We need 200,000 small bearings a year for the lower end of an upright crank shaft in a toy. The shaft's end is 2 mm stainless steel and turns at 3.4 rev/s. The bearing sits in a round ABS pocket, 4.96 mm in diameter and 1.5 mm deep, with a clearance hole of 2.6 mm under it. A clutch hub turns just above the pocket's mouth, so nothing may stand proud. The radial load is about 3 N in running, and 16 N must be borne when a child forces the mechanism. The shaft is lowered in blind from above during assembly. The room is dry, and nobody will oil it later.

A steel shaft turning directly in ABS would wear it, so this is a separate ring of acetal, which runs dry. It's 5 mm outside, a light press in the 4.96 mm pocket, and 1.5 mm long to end flush. The bore is 2.1 mm, with 0.1 mm of play.

A lead-in 0.3 mm deep at the top guides the shaft when it's lowered in. It leaves 1.2 mm of bearing length, so 16 N gives 16 / (2 x 1.2) = 6.7 MPa, and the 3 N of running gives 1.25 MPa. The rubbing speed is only about 21 mm/s, which is mild for acetal.

One side is cut to a flat, 0.5 mm deep. The gate sits on it, so a stub of up to 0.4 mm stays inside the round outline and can't scrape the pocket or tilt the ring as it's pressed in.

CAD program (CadQuery, mm):

```python
"""Foot bush."""

import cadquery as cq

LEAD = 0.3  # lead-in of the bore
END_D = 2
PLAY = 0.1
FOOT_BUSH_D = 5
BUSH_L = 1.5
GATE_FLAT = 0.5  # depth of the flat, so that the gate's stub rubs nothing

d = FOOT_BUSH_D
shaft = END_D

ring = (
    cq.Workplane("XY")
    .circle(d / 2)
    .circle((shaft + PLAY) / 2)
    .extrude(BUSH_L)
    .faces(">Z")
    .edges(cq.selectors.RadiusNthSelector(0))
    .chamfer(LEAD)
)
flat = cq.Workplane("YZ").workplane(offset=d / 2 - GATE_FLAT).rect(2 * d, 2 * d).extrude(d)

result = ring.cut(flat)
```
